- Job: fills the chest opening of a toy robot, holds its loudspeaker and front panel, and shows as a dark border on both sides of the panel.
- Datum: centre of the speaker's front rim, on the robot's middle plane.
- Speaker: 28 mm across, 5 mm deep, put in from behind.
- Panel: 51 mm wide and 1.8 mm thick, its outside curved to a 54 mm radius about a cross axis 47.3 mm behind the datum, slightly crowned sideways. Two 4.4 mm bosses at 18.6 mm left and right end 1.5 mm behind the datum and take 2 mm screws from behind.
- Body shells: close from left and right. Each has two 3 mm pegs pointing inward, 3 mm up and 4.7 mm back, and 18 mm up and 9 mm back. The peg shoulders are 57.4 mm apart.
- Opening: 59.8 mm at its widest. Its sides run from 23 mm below the datum to 41.3 mm above it, where it has narrowed to 46.4 mm. The robot's chin fills the middle 40 mm from about 23 mm up.
- Indoor toy, 100,000 a year.

The shells close sideways, so the frame needs no screws of its own: four ears, 2.1 mm thick at their holes, slip over the pegs and are trapped between the shoulders.

It is an ABS moulding that opens to the front and back. Only the ears' holes lie across that direction, and slides core them, with a taper from 3.3 mm outside to 3.25 mm inside.

The body follows the chest's curve. Behind the panel it is 1.6 mm thick and lies 1.2 mm clear of the panel's back, which leaves a path for the sound. At the sides it rises to a border 3.4 mm thick, whose face stays 1.2 mm below the panel's. Two horns carry the borders up past the chin.

The speaker drops into a recess 28.2 mm wide and 1.6 mm deep, round a 24 mm opening, and is glued there. Beside it, two sockets of 4.7 mm take the panel's bosses. Their 1 mm floors go under the screw heads, so the screws clamp panel and frame together.

CAD program (CadQuery, mm):

```python
"""Chest frame, drawn from the front: X across, Y up, Z forward. The centre of the speaker's front rim is at (0, 201, 33).
The pegs are given in the side view: X to the rear, Y up."""

import math
import cadquery as cq


def rect(x0, x1, y0, y1, r=0.4):
    return [(x0, y0, r), (x1, y0, r), (x1, y1, r), (x0, y1, r)]


def both(half):
    """An outline from its half at +x."""
    return half + [(-p[0], *p[1:]) for p in reversed(half) if p[0]]


RIB_DRAFT = 0.6
PASSAGE = 2.2
BOSS = 4.2
SPEAKER_D = 28
CHEST_PEGS = [(-28.3, 204), (-24, 219)]
SHELL_PEG = 3
CHEST_CENTRE, CHEST_R, CHEST_CROWN = (201, -14.3), 54, 104
STRIP_SINK = 1.2
FRAME_SINK = 3
FRAME_BACK = 4.6
CHEST_FRAME = both([(28.7, 178.2, 0.6), (29.7, 200, 60), (29.5, 229, 18), (23, 242.2, 0.6), (20.6, 242.2, 0.6), (21.4, 223.4, 9)])
CHEST_SCREW, CHEST_SEAT, EAR_IN, EAR_OUT, EAR_HOLE = (18.6, 201), 30.5, 26.4, 28.4, SHELL_PEG + 0.35
SPEAKER_AT, SPEAKER_SEAT = (0, 201), 33


def bends(outline):
    """For each corner: the directions in and out, and the angle that it turns by."""
    ways = [(cq.Vector(*b[:2]) - cq.Vector(*a[:2])).normalized() for a, b in zip(outline, outline[1:] + outline[:1])]
    return [(a, b, math.atan2(a.cross(b).z, a.dot(b))) for a, b in zip(ways[-1:] + ways, ways)]


def fitted(outline):
    """The outline with radii that its sides have room for."""
    need = [p[2] * math.tan(abs(turn) / 2) for p, (_, _, turn) in zip(outline, bends(outline))]
    share = [min(1, (math.dist(outline[k - 1][:2], p[:2]) - 0.1) / (need[k - 1] + need[k])) for k, p in enumerate(outline)]
    return [(*p[:2], p[2] * min(a, b)) for p, a, b in zip(outline, share, share[1:] + share[:1])]


def inset(outline, step):
    """The outline moved inward by one size."""
    outline = fitted(outline)
    hand, out = math.copysign(1, sum(turn for _, _, turn in bends(outline))), []
    for p, (a, b, turn) in zip(outline, bends(outline)):
        move = cq.Vector(0, 0, hand).cross((a + b).normalized()) * (step / math.cos(turn / 2))
        out.append((p[0] + move.x, p[1] + move.y, max(p[2] - step * math.copysign(1, turn * hand), min(p[2], 0.3))))
    return out


def contour(outline, z):
    """The outline as lines and arcs at the height z."""
    outline, arcs = fitted(outline), []
    for p, (a, b, turn) in zip(outline, bends(outline)):
        corner, leg = cq.Vector(p[0], p[1], z), p[2] * math.tan(abs(turn) / 2)
        middle = corner + (b - a).normalized() * (p[2] * (1 / math.cos(turn / 2) - 1))
        arcs.append((corner - a * leg, middle, corner + b * leg))
    edges = []
    for arc, after in zip(arcs, arcs[1:] + arcs[:1]):
        edges += [cq.Edge.makeThreePointArc(*arc), cq.Edge.makeLine(arc[2], after[0])]
    return cq.Wire.assembleEdges(edges)


def pad(outline, z0, z1, draft=RIB_DRAFT):
    """A drafted extrusion from z0 to z1."""
    slope = math.tan(math.radians(draft))
    wires = [contour(inset(outline, abs(z - z0) * slope), z) for z in (z0, z1)]
    return cq.Workplane(obj=cq.Solid.makeLoft(wires, True))


def post(at, d, z0, z1, draft=RIB_DRAFT):
    """A round boss or cored hole, d across at z0 and narrower at z1."""
    tip = d / 2 - abs(z1 - z0) * math.tan(math.radians(draft))
    return (
        cq.Workplane("XZ")
        .polyline([(0, z0), (d / 2, z0), (tip, z1), (0, z1)])
        .close()
        .revolve(360, (0, 0, 0), (0, 1, 0))
        .translate((*at, 0))
    )


def hole(at, d, z0, z1):
    """A parallel hole or peg."""
    return cq.Workplane("XY", origin=(*at, z0)).circle(d / 2).extrude(z1 - z0)


def barrel(centre, radius, crown, sink, half=40):
    """A barrel about an axis along X, crowned across its width."""
    r, sag = radius - sink, half**2 / (2 * crown)
    return (
        cq.Workplane("XZ", origin=(0, *centre))
        .moveTo(-half, sag - r)
        .threePointArc((0, -r), (half, sag - r))
        .lineTo(half, 0)
        .lineTo(-half, 0)
        .close()
        .revolve(360, (0, 0, 0), (1, 0, 0))
    )


def chest(sink):
    return barrel(CHEST_CENTRE, CHEST_R, CHEST_CROWN, sink)


def either(point):
    return [point, (-point[0], *point[1:])]


def across(at, d, x0, x1):
    """A drafted pin along X from x1 in to x0, through a point of the side view, in the drawing from the front."""
    tip = d / 2 - abs(x1 - x0) * math.tan(math.radians(RIB_DRAFT))
    return (
        cq.Workplane("XY")
        .polyline([(x1, 0), (x1, d / 2), (x0, tip), (x0, 0)])
        .close()
        .revolve(360, (0, 0, 0), (1, 0, 0))
        .translate((0, at[1], -at[0]))
    )


def make_chest_frame():
    """Its raised borders are the black strips beside the panel."""
    opening = both([(25.8, 170, 1), (25.9, 229.6, 14), (22.2, 238, 0.4)])
    frame = (
        pad(inset(CHEST_FRAME, -0.2), 5, 45)
        .intersect(chest(STRIP_SINK))
        .cut(chest(FRAME_BACK), clean=False)
        .cut(pad(opening, 45, 5).cut(chest(FRAME_SINK)), clean=False)
    )

    # speaker seat, screw sockets and ears
    for y, z in CHEST_PEGS:
        for s in (1, -1):
            x0, x1 = sorted((s * (EAR_IN - 0.2), s * (EAR_OUT + 0.1)))
            ear = pad(rect(x0, x1, z - 3.4, z + 3.4), 36, -y - 2.9).intersect(chest(FRAME_SINK))
            frame = frame.union(ear, clean=False)
    seat = post(SPEAKER_AT, SPEAKER_D + 2.8, 38, SPEAKER_SEAT - 1.6).intersect(chest(FRAME_SINK + 0.5))
    frame = frame.union(seat, clean=False)
    for at in either(CHEST_SCREW):
        frame = frame.union(post(at, 7.4, 36, CHEST_SEAT).intersect(chest(FRAME_SINK + 0.8)), clean=False)

    frame = frame.cut(hole(SPEAKER_AT, SPEAKER_D + 0.2, SPEAKER_SEAT - 2, SPEAKER_SEAT), clean=False)
    frame = frame.cut(hole(SPEAKER_AT, SPEAKER_D - 4, 30, 40), clean=False)
    for at in either(CHEST_SCREW):
        frame = frame.cut(post(at, BOSS + 0.6, 38, CHEST_SEAT + 1), clean=False)
        frame = frame.cut(hole(at, PASSAGE, 25, 38), clean=False)
    for at in CHEST_PEGS:
        for s in (1, -1):
            frame = frame.cut(across(at, EAR_HOLE, s * (EAR_IN - 1), s * 31), clean=False)
    return frame


result = make_chest_frame()
```
